A rolling pallet is located along its track by a pin that rises into it from below. Design the piece on the pallet that receives the pin; 200 a year. The pin is 15.92 mm in diameter with a tapered nose, and its full diameter ends 1 mm above the underside of the pallet's end tube. The tube is 80 mm wide and lies across the track; the pin's axis is 20 mm from its outer face, where the tube has a 24 mm hole. Wheels already guide the pallet sideways, within about 1 mm. The pin pushes with up to 430 N, and its taper turns that into about 1 kN along the track. Another pallet's sheet passes below, and may come within 5 mm of the tube. Its edge is 30 mm from the pin's axis, or 25 mm if the sheet has slid through the 5 mm of play between its stops, and its pallet too may be 1 mm off sideways.

The tube's wall is only 4 mm thick and its hole is loose, so the fit belongs in a separate plate. I saw 40 mm from 40 x 6 mm S235 flat bar, mill one slot and weld the plate under the tube.

The slot is 16 mm wide along the track, which leaves the pin 0.08 mm of play. The pallet is painted, and 0.06 mm of paint on each flank would close that play, so the slot is masked. Across the track it is 24 mm long, so the pin has 4 mm each way and never fights the wheels over the pallet's sideways place.

At 6 mm thick, the plate lies wholly on the pin's cylindrical part, not on its nose. It hangs lower than the 5 mm that the passing sheet may leave, so it must stay beside that sheet. With both pallets 1 mm off, the sheet's edge can come to 25 - 2 = 23 mm from the axis. A plate 50 mm long would reach 25 mm, so the two could overlap by 2 mm and catch. At 40 mm it reaches 20 mm, clears the sheet by 3 mm and keeps 8 mm of steel at each end of the slot.

CAD program (CadQuery, mm):

```python
"""Lock plate."""

import cadquery as cq

LOCK_D = 16
LOCK_WAY = 24
LOCK_PLATE = (40, 40, 6)

# The lock pin sets the pallet along the bed; the slot leaves its place across to the guide wheels. It passes beside the other pallet's sheet
length, w, h = LOCK_PLATE
result = (
    cq.Workplane("XY")
    .workplane(offset=-h)
    .rect(length, w)
    .slot2D(LOCK_WAY, LOCK_D)
    .extrude(h)
)
```
